Please design the rail for a small wooden plate rack. Two identical rails lie on the table, with their inner faces 96 mm apart. Plates of 150 to 300 mm stand on edge across both, resting on the upper inner edges, and their rims must clear the table by 5 mm.

Take the datum at the middle of the rail's length and width, on the table. Three upright pegs, 9.9 mm in diameter, enter 24 mm into the top at x = −73, 0 and 73 mm. Two horizontal cross dowels, 11.8 mm in diameter, enter 23 mm through the inner face at x = ±88 mm, 15 mm above the table. All the rods are glued and need 1 mm of free room beyond their ends.

A leaning plate's weight can fall 93 mm from the middle, and the rack must not tip. A hand may push 50 N at a peg's tip, 81 mm above the rail, or pull a peg up with 100 N while the other rail is held. Limits are 270 mm long and 145 g. The rack gets damp and is wiped dry. We need 40,000 a year.

Pine keeps the rail to about 115 g; beech would weigh about 160 g and miss the limit. Pine is soft, though: the 50 N push presses a peg socket to about 5.5 MPa, and the 100 N pull presses a cross socket to about 12 MPa. Both can bruise it.

The length is 240 mm, so each end lies 27 mm beyond the worst plate load. At 30 mm high, the rail leaves 5 mm of wood under the 25 mm deep peg sockets. At 34 mm wide, it leaves 10 mm behind the 24 mm deep cross sockets. Only 4 mm stands between a cross socket and the nearest peg socket, so test there for splitting.

The upper inner edge has a 5 mm radius to seat the rims, and the outer one matches it. A 150 mm plate then hangs about 10 mm above the table.

Planed strip is sawn to length, then a router rounds the upper edges and bores the sockets. Tumbling breaks the other edges. The holes are symmetric about the middle, so the same rail fits either side.

The part in CadQuery (millimetres):

```python
"""Rail. Stands on z = 0 with its inner face toward +y; it serves for front and rear."""

import cadquery as cq

EDGE_BREAK = 0.5  # left by tumbling
RAIL_LENGTH = 240
RAIL_WIDTH = 34
RAIL_HEIGHT = 30
RAIL_ROUND = 5
MOUTH_CHAMFER = 0.5  # leads the rod in, and stays as a fine ring round it
MOUTH_ANGLE = 90
PEG_COUNT = 3  # in each rail
PEG_PITCH = 73
PEG_SOCKET_D = 10  # for dowel rod of nominal 10 mm
PEG_SOCKET_DEPTH = 25  # spreads a push at the tip over enough pine
PEG_XS = [(i - (PEG_COUNT - 1) / 2) * PEG_PITCH for i in range(PEG_COUNT)]
DOWEL_PITCH = 176
DOWEL_Z = RAIL_HEIGHT / 2
DOWEL_SOCKET_D = 12  # for dowel rod of nominal 12 mm
DOWEL_SOCKET_DEPTH = 2 * DOWEL_SOCKET_D
DOWEL_XS = [-DOWEL_PITCH / 2, DOWEL_PITCH / 2]

rail = cq.Workplane("XY").rect(RAIL_LENGTH, RAIL_WIDTH).extrude(RAIL_HEIGHT)

# Upper long edges, on which the plates rest
rail = rail.edges("|X and >Z").fillet(RAIL_ROUND)

# Lower long edges and sawn ends, tumbled free of splinters
rail = rail.edges("(|X and <Z) or <X or >X").fillet(EDGE_BREAK)

# Blind sockets for the pegs
rail = (
    rail.copyWorkplane(cq.Workplane("XY", origin=(0, 0, RAIL_HEIGHT)))
    .pushPoints([(x, 0) for x in PEG_XS])
    .cskHole(PEG_SOCKET_D, PEG_SOCKET_D + 2 * MOUTH_CHAMFER, MOUTH_ANGLE, PEG_SOCKET_DEPTH)
)

# Blind sockets for the cross dowels
rail = (
    rail.copyWorkplane(cq.Workplane("ZX", origin=(0, RAIL_WIDTH / 2, DOWEL_Z)))
    .pushPoints([(0, x) for x in DOWEL_XS])
    .cskHole(DOWEL_SOCKET_D, DOWEL_SOCKET_D + 2 * MOUTH_CHAMFER, MOUTH_ANGLE, DOWEL_SOCKET_DEPTH)
)

result = rail
```
